The last gear of a crawler's drop case turns the sprocket shaft at 56 rpm, with 230 N m continuous and 460 N m at peak. It meshes with a 40-tooth spur gear of module 3, 20° pressure angle and 27 mm width, at 132 mm centres, and must slow it by 1.2 to 1. The shaft's seat is 30.04 mm in diameter and 29 mm long, ends at a 42 mm shoulder, and holds an 8 × 7 × 22 mm parallel key. The mating gear starts 0.5 mm nearer the shoulder's side than the shoulder itself. The case leaves a round room of 155 mm, filled with gear oil to a level plug. The machine reverses often. Two go into each machine, 80 a year.

The ratio and centres give 48 teeth of module 3, a 144 mm pitch circle and 150 mm over the tips. At peak the tooth force is 460 / 0.072 = 6.4 kN. On a 25 mm face that puts about 940 MPa of contact pressure on the flanks, too much for unhardened steel. So I hob the gear from 16MnCr5 and case-harden it. Bending at the tooth root is about 210 MPa. At 25 mm it lies within the 27 mm mating gear, so the full face stays in mesh.

The bore is ground to 30 mm and pressed on the 30.04 mm seat. At a friction of 0.12 the press alone holds about 470 N m at nominal sizes, twice the continuous torque, so everyday reversals don't hammer the key. The keyway, 8 mm wide and 3.3 mm deep, is there as the backup. Both mouths of the bore have a 1 mm chamfer to start the press. The body is a plain disc.

The part in build123d (millimetres):

```python
"""Output gear."""

from math import acos, atan2, cos, degrees, hypot, pi, radians, sin, tan
from build123d import *

MODULE = 3
BACKLASH = 0.2
TEETH = (18, 40, 48)
GEAR_W = 25
UP = (0, 0, 1)


def corners(points, bevel=False):
    """A closed wire through (x, y) or (x, y, size): the size rounds that corner, or bevels it; a size below 0 always rounds."""
    spots, ends = [Vector(*p[:2]) for p in points], []
    for k, point in enumerate(points):
        here, size = spots[k], point[2] if len(point) > 2 else 0
        back, on = (spots[k - 1] - here).normalized(), (spots[(k + 1) % len(spots)] - here).normalized()
        half = acos(max(-1, min(1, back.dot(on)))) / 2
        rounded, size = size < 0 or size and not bevel, abs(size)
        cut = size / tan(half) if rounded else size
        crown = here + (back + on).normalized() * (size / sin(half) - size) if rounded else None
        ends.append((here + back * cut, crown, here + on * cut))
    edges = []
    for (start, crown, end), following in zip(ends, ends[1:] + ends[:1]):
        if (end - start).length > 1e-6:
            edges.append(Edge.make_line(start, end) if crown is None else Edge.make_three_point_arc(start, crown, end))
        if (following[0] - end).length > 1e-6:
            edges.append(Edge.make_line(end, following[0]))
    return Wire(edges)


def half(points, bevel=True):
    """The half section (r, z) of a round piece; a third number is a chamfer, or below 0 a radius."""
    return Plane.XZ * Face(corners(points, bevel))


def polar(r, angle, centre=(0, 0)):
    return centre[0] + r * cos(radians(angle)), centre[1] + r * sin(radians(angle))


def turned(point, angle, centre=(0, 0)):
    x, y = point[0] - centre[0], point[1] - centre[1]
    return (*polar(hypot(x, y), degrees(atan2(y, x)) + angle, centre), *point[2:])


def block(x0, x1, y0, y1, z0, z1):
    return Solid.make_box(abs(x1 - x0), abs(y1 - y0), abs(z1 - z0), Plane((min(x0, x1), min(y0, y1), min(z0, z1))))


def gear_outline(teeth):
    """Involute teeth as a hob cuts them, one tooth on +x."""
    pressure, r, tip_r = radians(20), MODULE * teeth / 2, 0.38 * MODULE
    deep = 1.25 * MODULE - tip_r
    across = pi * MODULE / 4 - BACKLASH / 2 + deep * tan(pressure) + tip_r / cos(pressure)

    def cut(x, y, normal):
        shift = -(r - x) * tan(normal) - y
        return turned((x, y + shift), degrees(-shift / r))

    lean = pi / 2 - pressure
    root = [cut(r - deep - tip_r * cos(a), across - tip_r * sin(a), a) for a in (lean * k / 5 for k in range(6))]
    roll = lambda radius: tan(acos(r * cos(pressure) / radius)) - acos(r * cos(pressure) / radius)
    low = max(hypot(*root[-1]), r * cos(pressure))
    flank = [polar(radius, degrees((pi * MODULE / 4 - BACKLASH / 2) / r + roll(r) - roll(radius))) for radius in (low + (r + MODULE - low) * k / 5 for k in range(1, 6))]
    side, edges = root + flank, []
    for k in range(teeth):
        rise, fall = ([Vector(*turned((x, way * y), 360 * k / teeth)) for x, y in side] for way in (-1, 1))
        onward = Vector(*turned((side[0][0], -side[0][1]), 360 * (k + 1) / teeth))
        edges += [Edge.make_spline(rise), Edge.make_line(rise[-1], fall[-1]), Edge.make_spline(fall[::-1]), Edge.make_line(fall[0], onward)]
    return Face(Wire(edges))


def hub_keyway(bore, width, depth, z0, z1):
    return block(0, bore / 2 + depth, -width / 2, width / 2, z0, z1)


def gear(teeth, width, bore):
    with BuildPart() as part:
        extrude(gear_outline(teeth), width, dir=UP)
        revolve(half([(0, 0), (bore[0][0] + 1, 0), (bore[0][0], 1), *bore[1:-1], (bore[-1][0], width - 1), (bore[-1][0] + 1, width), (0, width)]), Axis.Z, mode=Mode.SUBTRACT)
    return part.part


with BuildPart() as wheel:
    add(gear(TEETH[2], GEAR_W, [(15, 0), (15, GEAR_W)]))
    add(hub_keyway(30, 8, 3.3, 0, GEAR_W), mode=Mode.SUBTRACT)

result = wheel.part
```
